To set the zero of a robot's last axis, a fitter jogs the tool flange round until a mark on it lines up with a fixed line, and this part is the mark on the flange. The flange is 60 mm across and 21 mm long, with a flat milled along it 28.5 mm from the axis and two M3 threads in the flat, 8 mm apart across the axis and 8 mm from the flange's rear end; the fixed line is cut in a rib that stands 32.5 mm from the axis and ends 3 mm behind the flange. It must be readable by eye on the shop floor and survive wiping and light knocks, and 400 are made a year.

A separate plate gives a crisp mark that can be replaced, without engraving the flange. I cut it by laser from 1.9 mm mild steel and blacken it.

The flat is 18.7 mm wide at that depth, so the plate is 18 mm across and 11 mm along the axis, with 2 mm corners that do not catch a cloth. Its face lies 30.4 mm from the axis, a little below the top of the rib, so the eye passes easily from one to the other.

The mark is a V notch in the rear edge, 2 mm wide and 2 mm deep. Its point sits on the plate's centre line, and the fitter lines it up with the cut line across a gap of 5.5 mm. At this radius an error of 0.25 mm is about half a degree.

Two 3.4 mm holes take the M3 screws; two screws keep the plate from turning.

The model, in OpenSCAD:

```openscad
// Zero mark. The origin is the middle of the face that lies on the flange's flat; x runs across the flange's axis, y along it toward the flange's front end, and z outward.

$fn = 96;
eps = 0.01;

THIN_PLATE = 1.9;
CLEARANCE = 3.4;  // M3

// the last axis is at zero when the notch in this plate meets the line on the fixed rib
MARK_SIZE = [18, 11];
MARK_T = THIN_PLATE;
MARK_LINE = 1;
MARK_SCREWS = [[-4, 0], [4, 0]];

edge = -MARK_SIZE[1] / 2;

module panel(width, height, radius) {
    offset(r = radius)
        square([width - 2 * radius, height - 2 * radius], center = true);
}

module notch() {
    polygon([
        [-MARK_LINE - eps / 2, edge - eps],
        [MARK_LINE + eps / 2, edge - eps],
        [0, edge + 2 * MARK_LINE]
    ]);
}

linear_extrude(MARK_T)
    difference() {
        panel(MARK_SIZE[0], MARK_SIZE[1], 2);
        for (p = MARK_SCREWS)
            translate(p) circle(d = CLEARANCE);
        notch();
    }
```
